A camera of up to 4.5 kg stands on a base, and this bar carries that base between the two uprights of a tilting cage.

Requirements, with positions from the bar's left end seat:

- End sockets: bore 15.05 mm, 12 mm deep, seats at 0 and 158.
- Camera base: bore 15.05 mm in two walls, at 61 to 64.5 and 117.5 to 121.
- M3 screw tips enter from one side, level with the axis when the camera is level, at 6, 117 and 152. The bar is also glued into the sockets and the base. Screws and glue together must stop the bar and base from turning.
- Load: 44 N downward through the base, five times that in a hard landing. With the camera looking straight down, the weight acts 71 mm from the bar's axis.
- Outdoor use; low mass counts, as a motor turns the cage.
- 5,000 a year.

Between the sockets the bar spans 134 mm. The base's two walls load it with 22 N each, which gives 0.92 N m at the left wall. A 15 mm tube with a 1.5 mm wall has a section modulus of 196 mm³, so it sees about 5 MPa, and 23 MPa in the hard landing. Phenolic laminate is enough for that and lighter than aluminium.

With the camera looking down, 44 N x 71 mm = 3.1 N m tries to turn the base on the bar, and 15.6 N m in the hard landing. The glue takes this: in the base's two walls it covers 330 mm² and sees 1.3 MPa, or 6.3 MPa in the hard landing, where a structural epoxy holds 15 MPa or more. The base's one screw tip would not do alone, as it would press on the 1.5 mm wall with 93 MPa, and about 460 MPa in the hard landing. The neighbours' screw tips set the angle, and hold it while the glue cures, in three 3.1 mm holes. They lie on the side, where the level camera's weight causes almost no bending stress.

The bar is sawn to 158 mm, and the holes are drilled through one wall in a jig, so that cage and base come out square to each other.

The model, in FreeCAD:

```python
"""Low bar."""

import FreeCAD as App
import Part
from FreeCAD import Vector

KEEPER_HOLE = 3.1
BAR_SCREW_X = 22
BASE_SCREW_Y = 26
CAGE_X = (-107, 83)
LOW_BAR_D = 15
BAR_SEAT = 16


def keeper_hole(x, d):
    return Part.makeCylinder(KEEPER_HOLE / 2, 3.5, Vector(x, d / 2 + 0.5, 0), Vector(0, -1, 0))


BAR_L = CAGE_X[1] - CAGE_X[0] - 2 * BAR_SEAT
LOW_BAR_HOLES = [keeper_hole(x, LOW_BAR_D) for x in (BAR_SCREW_X - BAR_SEAT, BAR_L - BAR_SCREW_X + BAR_SEAT, BASE_SCREW_Y - CAGE_X[0] - BAR_SEAT)]
d = LOW_BAR_D
wall = 1.5
length = BAR_L
holes = LOW_BAR_HOLES

part = Part.makeCylinder(d / 2, length, Vector(0, 0, 0), Vector(1, 0, 0))
part = part.cut(Part.makeCylinder(d / 2 - wall, length + 2, Vector(-1, 0, 0), Vector(1, 0, 0)))
for hole in holes:
    part = part.cut(hole)

result = part
Part.show(result)
```
